- Pushes one handle of a cuticle nipper open, working against a matching spring on the other handle.
- Datum: the tool's pivot axis; x toward the handles, y toward this handle, z along the pivot; mm.
- Handle's inner face: straight, rising at 22° to (40, 11.8), then radius 52 about (59.5, −36.4) up to (59.5, 15.6). Along this curve it is 5.3 to 6.1 broad.
- Fixing: one M2 screw with a 3 mm head, square to the face at (51.8, 15).
- The opposing spring crosses the middle plane at x = 22, at 38° to it. It ends in a tongue 0.9 wide with a shoulder on each side. The two ends must not slip apart.
- Each handle swings 8° from shut to open. The spring must still push when open.
- Closing may take 5 N at x = 59.5, which is 13.5 N at the crossing.
- Washed and steamed at 134 °C; 300,000 strokes; 20,000 a year.

Full-hard stainless 301 strip, 0.5 mm thick and 5 mm wide, is stamped and formed. It follows the handle's 52 mm curve under the screw, keeps curving where the handle runs straight, and so reaches the middle plane at 38°.

I aim at 3.3 N at the grip, which is 8.9 N at the crossing. The leaf leaves the handle 18 mm behind that, so the stress there is 8.9 × 18 / (5 × 0.5² / 6) ≈ 770 MPa, below yield. Toward the tip the bending moment falls, and the width can taper to 3 mm.

A notch 1.3 mm wide in the end takes the 0.9 mm tongue with 0.2 mm on each side. The prongs beside it bear on the tongue's shoulders.

Nearly 7 mm of tail behind the screw lies in the handle's hollow and keeps the leaf from turning. The shape is the leaf as it sits; it is formed 26° tighter, to keep pushing when open.

CAD program (FreeCAD, mm):

```python
"""Fork leaf."""

import FreeCAD as App
import Part
from FreeCAD import Vector
from math import cos, radians, sin, tan


def polar(length, angle):
    return Vector(length * cos(radians(angle)), length * sin(radians(angle)), 0)


CREST, SPREAD = Vector(59.5, 15.6, 0), 22
BOW_FRONT = 52
BOW_CENTRE = CREST - Vector(0, BOW_FRONT, 0)
BOW_START = BOW_CENTRE + polar(BOW_FRONT, 90 + SPREAD)
LEAF, LEAF_WIDTH, LEAF_TIP = 0.5, 5, 3
LEAF_START, LEAF_END = 1, 38  # degrees before the crest between which a leaf has the front bow's curve
LEAF_CORNER, OVERRUN = 1.5, 1.4  # radius of the tail's corners; length past the crossing
NOTCH = 1.3
LEAF_KNEE = BOW_CENTRE + polar(BOW_FRONT - LEAF / 2, 90 + LEAF_END)
LEAF_REACH = LEAF_KNEE.y / sin(radians(LEAF_END))  # straight length from the knee to the crossing
CROSSING = LEAF_KNEE - polar(LEAF_REACH, LEAF_END)
LEAF_SEAT = LEAF / 2 / tan(radians(LEAF_END))  # the leaves bear on each other so far before the crossing
SCREW_ANGLE, SCREW_CLEAR = 8.5, 2.2  # degrees before the crest


def screw_seat(gap):
    """On the screw's axis, so far before the handle's inner face; z points away from the handle."""
    return App.Placement(
        BOW_CENTRE + polar(BOW_FRONT - gap, 90 + SCREW_ANGLE),
        App.Rotation(Vector(0, 0, 1), polar(-1, 90 + SCREW_ANGLE)),
    )


# Corners of the leaf's side view
middle = 90 + (LEAF_START + LEAF_END) / 2
end = CROSSING - polar(OVERRUN, LEAF_END)
half = polar(LEAF / 2, 90 + LEAF_END)
outer_tail = BOW_CENTRE + polar(BOW_FRONT, 90 + LEAF_START)
inner_tail = BOW_CENTRE + polar(BOW_FRONT - LEAF, 90 + LEAF_START)
outer_knee, inner_knee = LEAF_KNEE + half, LEAF_KNEE - half
outer_end, inner_end = end + half, end - half

outline = Part.Wire([
    Part.Arc(outer_tail, BOW_CENTRE + polar(BOW_FRONT, middle), outer_knee).toShape(),
    Part.LineSegment(outer_knee, outer_end).toShape(),
    Part.LineSegment(outer_end, inner_end).toShape(),
    Part.LineSegment(inner_end, inner_knee).toShape(),
    Part.Arc(inner_knee, BOW_CENTRE + polar(BOW_FRONT - LEAF, middle), inner_tail).toShape(),
    Part.LineSegment(inner_tail, outer_tail).toShape(),
])
outline.translate(Vector(0, 0, -LEAF_WIDTH / 2))
leaf = Part.Face(outline).extrude(Vector(0, 0, LEAF_WIDTH))
tail_corners = [
    e for e in leaf.Edges
    if e.BoundBox.XMin > outer_tail.x - 0.1 and e.BoundBox.ZLength < 0.1
]
leaf = leaf.makeFillet(LEAF_CORNER, tail_corners)

# Taper
tip = end.x - LEAF
taper = Part.Face(Part.makePolygon([
    Vector(tip, -CREST.y, LEAF_TIP / 2),
    Vector(BOW_START.x, -CREST.y, LEAF_WIDTH / 2),
    Vector(BOW_START.x, -CREST.y, LEAF_WIDTH),
    Vector(tip, -CREST.y, LEAF_WIDTH),
    Vector(tip, -CREST.y, LEAF_TIP / 2),
])).extrude(Vector(0, 2 * CREST.y, 0))
leaf = leaf.cut(taper).cut(taper.mirror(Vector(0, 0, 0), Vector(0, 0, 1)))

# Notch
notch = Part.makeBox(
    2 * OVERRUN, 2 * LEAF, NOTCH,
    Vector(LEAF_SEAT - 2 * OVERRUN, -LEAF, -NOTCH / 2),
)
notch = notch.makeFillet(LEAF / 2, [e for e in notch.Edges if e.BoundBox.YLength > LEAF])
notch.rotate(Vector(0, 0, 0), Vector(0, 0, 1), LEAF_END)
notch.translate(CROSSING)
leaf = leaf.cut(notch)

# Screw hole
screw_hole = Part.makeCylinder(SCREW_CLEAR / 2, 4 * LEAF, Vector(0, 0, -2 * LEAF))
screw_hole.Placement = screw_seat(0)
leaf = leaf.cut(screw_hole)

result = leaf
Part.show(result)
```
